Made 5,000 times a year, this part carries a servo motor's rotor and delivers 11.6 N m at peak with 400 N of belt pull, 15 mm outside its output shoulder. From that shoulder, the 14 k6 end runs 30 mm outward with a 5 × 20 mm key and an M5 centre thread. Inward come a 17 mm seal at 1 mm, a 17 × 12 mm bearing at 10 mm, a rotor pack of 20 mm bore from 56 to 138 mm on two 6 × 36 mm keys 190° apart, a 15 × 11 mm bearing at 155 mm, and a resolver rotor of 12 mm bore from 176 to 196 mm with a 4 × 12 mm key, held by an M8 × 1 nut 8 mm high at 5 N m. Bearings and rotor pack are kept in place by circlips.

C45 is turned from bar, keyways are milled, and the seats are ground between centres so that they run true to each other. The diameter steps down both ways from a 24 mm collar between 22 and 56 mm. The front bearing and the rotor pack each stop against one end of it, and every part slides on from its own side.

The bearing journals are 0.01 mm over size for a press fit. The rotor's seat is 0.03 mm under 20 mm, so the pack slides on over its keys. Its two keyways lie almost opposite each other, which nearly balances them statically.

The output keyway leaves an 11 mm core, sheared at 16 × 11,600 / (π × 11³) = 44 MPa. At the tail, the nut pulls about 3.1 kN through the 6.4 mm thread relief, or 97 MPa. Both are well within C45.

CAD program (FreeCAD, mm):

```python
"""Shaft."""

from math import radians, tan
import FreeCAD as App
import Part
from FreeCAD import Vector

LEAD_IN = 0.5
TAP_DRILL = {3: 2.5, 4: 3.3, 5: 4.2}
DRILL_POINT = 140
STACK_AT, SHEET_T, SHEETS = 62, 0.5, 140
STACK_L = SHEETS * SHEET_T
SLOTS = 18
SHAFT_END_D, SHAFT_END_L = 14, 30  # IEC 60072
END_KEY_W, END_KEY_L, END_KEY_SUNK = 5, 20, 3
CENTRE_THREAD, CENTRE_DRILLED, CENTRE_D = 12.5, 17, 8  # DIN 332 D M5
FRONT_BEARING, REAR_BEARING = (17, 24.4, 40, 12, 6.7), (15, 21.4, 35, 11, 6)  # 6203, 6202: bore, inner ring, outside, width, ball
FRONT_BEARING_AT, REAR_BEARING_AT = 10, 155
JOURNAL_FIT, KEY_FIT = 0.01, 0.04  # interference
HUB_PLAY = 0.03
RESOLVER_PLAY = 0.02
COLLAR_D, HUB_BORE, NECK_D, RESOLVER_BORE, TAIL_THREAD, SHAFT_TAIL = 24, 20, 19.5, 12, 8, 205
STAGGER = 180 / SLOTS  # the second hub stands half a slot further round, which cancels the cogging
KEY_W = 6
KEY_L = 36
KEY_PLAY = 0.2
KEY_SUNK = 3.5
KEYS_APART = 44
BALANCE_L = 6
FRONT_CLIP = (16.2, 1)
ROTOR_CLIP = (19, 1.2)
REAR_CLIP = (14.3, 1)
CLIP_PLAY, ROTOR_PLAY = 0.1, 0.3
RESOLVER_ROTOR_AT, RESOLVER_ROTOR_L = 176, 20
RESOLVER_KEY_W = 4
RESOLVER_KEY_L = 12
RESOLVER_KEY_SUNK = 2.5
STACK_MID, STACK_END = STACK_AT + STACK_L / 2, STACK_AT + STACK_L
FRONT_SEAT_END = FRONT_BEARING_AT + FRONT_BEARING[3]
ROTOR_CLIP_AT = STACK_END + BALANCE_L + ROTOR_PLAY
REAR_BEARING_END = REAR_BEARING_AT + REAR_BEARING[3]
NUT_AT = RESOLVER_ROTOR_AT + RESOLVER_ROTOR_L
THREAD_AT, THREAD_RELIEF = NUT_AT - 0.5, (6.4, 2)


def turned(points):
    """A turned shape, from the (diameter, z) points of its half section."""
    corners = [Vector(d / 2, 0, z) for d, z in points]
    section = Part.Face(Part.makePolygon(corners + corners[:1]))
    return section.revolve(Vector(0, 0, 0), Vector(0, 0, 1), 360)


def band(inner, outer, start, end):
    """A plain ring."""
    return turned([(inner, start), (outer, start), (outer, end), (inner, end)])


def tapped_hole(size, thread, drilled):
    """A blind tapped hole from z = 0 down."""
    core = TAP_DRILL[size]
    tip = drilled + core / 2 / tan(radians(DRILL_POINT / 2))
    return turned([(0, 0), (size, 0), (size, -thread), (core, -thread), (core, -drilled), (0, -tip)])


def shaft_steps():
    """(diameter, end) of each step from the drive end: coupling, seal and bearing, collar, hubs, neck, bearing, resolver, thread."""
    return [(SHAFT_END_D, 0), (FRONT_BEARING[0] + JOURNAL_FIT, FRONT_SEAT_END), (COLLAR_D, STACK_AT - BALANCE_L),
            (HUB_BORE - HUB_PLAY, STACK_END + BALANCE_L + 4), (NECK_D, REAR_BEARING_AT), (REAR_BEARING[0] + JOURNAL_FIT, RESOLVER_ROTOR_AT),
            (RESOLVER_BORE - RESOLVER_PLAY, THREAD_AT), (TAIL_THREAD, SHAFT_TAIL)]


def shaft_outline():
    """(diameter, z) along the shaft, with a lead-in at the free end of each step."""
    steps = shaft_steps()
    points = [(SHAFT_END_D - 2 * LEAD_IN, -SHAFT_END_L), (SHAFT_END_D, LEAD_IN - SHAFT_END_L)]
    for (d, z), (after, _) in zip(steps, steps[1:]):
        if abs(after - d) < 2 * LEAD_IN:
            points += [(d, z), (after, z + 2 * LEAD_IN)]
        elif after > d:
            points += [(d, z), (after - 2 * LEAD_IN, z), (after, z + LEAD_IN)]
        else:
            points += [(d, z - LEAD_IN), (d - 2 * LEAD_IN, z), (after, z)]
    return points + [(TAIL_THREAD, SHAFT_TAIL - 0.8), (TAIL_THREAD - 1.6, SHAFT_TAIL)]


def shaft_grooves():
    """(diameter, from, to): three circlips and the thread's relief."""
    return [(FRONT_CLIP[0], FRONT_BEARING_AT - FRONT_CLIP[1] - CLIP_PLAY, FRONT_BEARING_AT),
            (ROTOR_CLIP[0], ROTOR_CLIP_AT, ROTOR_CLIP_AT + ROTOR_CLIP[1] + CLIP_PLAY),
            (REAR_CLIP[0], REAR_BEARING_END, REAR_BEARING_END + REAR_CLIP[1] + CLIP_PLAY),
            (THREAD_RELIEF[0], THREAD_AT, THREAD_AT + THREAD_RELIEF[1])]


def shaft_keyways():
    """(angle, seat's diameter, middle, width, key's length, depth): for the coupling, the resolver, and each of the rotor's hubs."""
    return [(0, SHAFT_END_D, -SHAFT_END_L / 2, END_KEY_W - KEY_FIT, END_KEY_L, END_KEY_SUNK),
            (0, RESOLVER_BORE, RESOLVER_ROTOR_AT + RESOLVER_ROTOR_L / 2, RESOLVER_KEY_W, RESOLVER_KEY_L, RESOLVER_KEY_SUNK),
            (0, HUB_BORE, STACK_MID - KEYS_APART / 2, KEY_W, KEY_L, KEY_SUNK),
            (180 + STAGGER, HUB_BORE, STACK_MID + KEYS_APART / 2, KEY_W, KEY_L, KEY_SUNK)]


def slot(x, middle, length, width):
    """A round-ended slot along z, from its floor at x outwards."""
    r = width / 2
    low, high = middle - length / 2 + r, middle + length / 2 - r
    outline = Part.Wire([
        Part.LineSegment(Vector(x, -r, low), Vector(x, -r, high)).toShape(),
        Part.Arc(Vector(x, -r, high), Vector(x, 0, high + r), Vector(x, r, high)).toShape(),
        Part.LineSegment(Vector(x, r, high), Vector(x, r, low)).toShape(),
        Part.Arc(Vector(x, r, low), Vector(x, 0, low - r), Vector(x, -r, low)).toShape(),
    ])
    return Part.Face(outline).extrude(Vector(width, 0, 0))


shaft = turned([(0, -SHAFT_END_L), *shaft_outline(), (0, SHAFT_TAIL)])
for d, start, end in shaft_grooves():
    shaft = shaft.cut(band(d, COLLAR_D, start, end))
# centres of 60 degrees, the front one tapped
for d, z, way in ((CENTRE_D, -SHAFT_END_L, 1), (CENTRE_D / 2, SHAFT_TAIL, -1)):
    shaft = shaft.cut(turned([(0, z), (d, z), (0, z + way * d / 2 / tan(radians(30)))]))
hole = tapped_hole(5, CENTRE_THREAD, CENTRE_DRILLED)
hole.Placement = App.Placement(Vector(0, 0, -SHAFT_END_L), App.Rotation(Vector(1, 0, 0), 180))
shaft = shaft.cut(hole)
for angle, d, middle, width, length, depth in shaft_keyways():
    keyway = slot(d / 2 - depth, middle, length + KEY_PLAY, width)
    keyway.rotate(Vector(0, 0, 0), Vector(0, 0, 1), angle)
    shaft = shaft.cut(keyway)

result = shaft.removeSplitter()
Part.show(result)
```
